Wanted: a carrier for four cable sockets at the end of an equipment rack, so that a technician can unplug a hull section by hand.

Datum: the middle between its two fixing points, x sideways, y up. It lies on a plastic disc with M3 threads at (±67, 0). Behind it the disc is open from x -62 to 62 and y -34 to 9, and also from x -34 to 34 and y -15 to 15.

It takes two M12 sockets (flange 16 mm, ring nut 16 mm) and two M20 sockets (flange 26 mm, ring nut 26 mm). The nuts go on from behind and must stand in the openings. Room on the disc: 150 mm wide and 23 mm high, or 34 mm high between x -40 and 40. Dry air; loads are those of plugging by hand. 40 a year.

Four holes and two screws in a row need no more than a flat strip, laser-cut from 1.9 mm 6061-T6, tumbled and anodised.

The disc's openings decide the places. The large sockets sit at x ±19: their nuts reach from 6 to 32 mm, inside the 34 mm limit. The small ones go out to ±53, where their nuts end at 61 mm, just inside the wide opening. That leaves 12 to 13 mm between neighbouring flanges for fingers.

The strip is 144 × 22 mm, which suits the 16 mm flanges. Round the large sockets it bulges to circles of 30 mm, so their flanges have 2 mm of metal all round and the rest stays low. Holes are 12.4 and 20.4 mm for the threads, and 3.4 mm for the screws.

The model, in CadQuery:

```python
"""Plug panel."""

import cadquery as cq

PANEL = 1.9
PANEL_SIZE = (144, 22)
PANEL_SCREWS = [(-67, 0), (67, 0)]
PANEL_BULGE_R = 15
FEED, TRUNK = (12, 16, 13, 14, 4), (20, 26, 16, 12, 5)  # circular sockets: thread, flange and nut across, length outside and inside, height of the nut
PANEL_SOCKETS = [(-53, FEED), (-19, TRUNK), (19, TRUNK), (53, FEED)]
CLEARANCE = {3: 3.4, 4: 4.5, 5: 5.5, 6: 6.6, 8: 9}


panel = (
    cq.Workplane("XY")
    .box(*PANEL_SIZE, PANEL, centered=(True, True, False))
    .edges("|Z")
    .fillet(3)
)

bulges = (
    cq.Workplane("XY")
    .pushPoints([(x, 0) for x, size in PANEL_SOCKETS if size == TRUNK])
    .circle(PANEL_BULGE_R)
    .extrude(PANEL)
)
panel = panel.union(bulges)

for x, (d, *_) in PANEL_SOCKETS:
    panel = panel.faces(">Z").workplane(origin=(x, 0, 0)).hole(d + 2 * 0.2)

panel = (
    panel.faces(">Z")
    .workplane(origin=(0, 0, 0))
    .pushPoints(PANEL_SCREWS)
    .hole(CLEARANCE[3])
)

result = panel
```
